Four of these carry the cutter's water tank, one under each corner of a welded frame of 60 mm square steel tube. The tank is set level with shims and bolted to a concrete floor, so each corner needs a place for one M16 anchor that a socket can still reach once the tank stands there. The tank's floor lies on the frame and overhangs it by 4 mm.

Filled and loaded with a heavy sheet, the tank weighs about 2.5 t, so reckon with 6 kN a corner. The frame's underside should be 15 mm above the shims. The foot may stand out no more than 50 mm from the frame's outer faces, or people will trip. It stands in puddles. The same piece must fit all four corners. With 60 tanks a year, that makes 240.

A square of 15 mm S235 plate gives the height and the weld in one laser-cut piece. At 100 x 100 mm, 6 kN press on shims and floor with 0.6 MPa.

The anchor hole is 18 mm in diameter and lies on the diagonal, 30 mm from the middle both ways. With the foot set 35 mm out from both faces of the frame, the hole's centre is 21 mm from the frame's corner. A 30 mm washer then lies flat with 6 mm to spare, and a socket of up to 40 mm diameter clears the frame. It goes on from the side, in the 60 mm of height below the floor's edge. The hole keeps 11 mm of plate to each outer edge.

Because the hole lies on the diagonal, the piece only has to be turned to suit each corner. Corners of 6 mm radius spare shins and hold paint better than sharp ones.

The model, in build123d:

```python
"""Tank foot."""

from build123d import *

UP = (0, 0, 1)
LOW, HIGH = (Align.CENTER, Align.CENTER, Align.MIN), (Align.CENTER, Align.CENTER, Align.MAX)
ANCHOR_D = 18
TANK_FOOT = 100
TANK_FOOT_T = 15


def facing(way, points):
    """Places at the points whose z axis looks that way: holes go in against it, screw heads lie along it."""
    return [Plane(origin=p, z_dir=way).location for p in points]


def drill(places, d, depth):
    with Locations(*places):
        Cylinder(d / 2, depth, align=HIGH, mode=Mode.SUBTRACT)


with BuildPart() as foot:
    Box(TANK_FOOT, TANK_FOOT, TANK_FOOT_T, align=LOW)
    fillet(foot.edges().filter_by(Axis.Z), 6)
    drill(facing(UP, [(TANK_FOOT / 2 - 20, TANK_FOOT / 2 - 20, TANK_FOOT_T)]), ANCHOR_D, TANK_FOOT_T)

result = foot.part
```
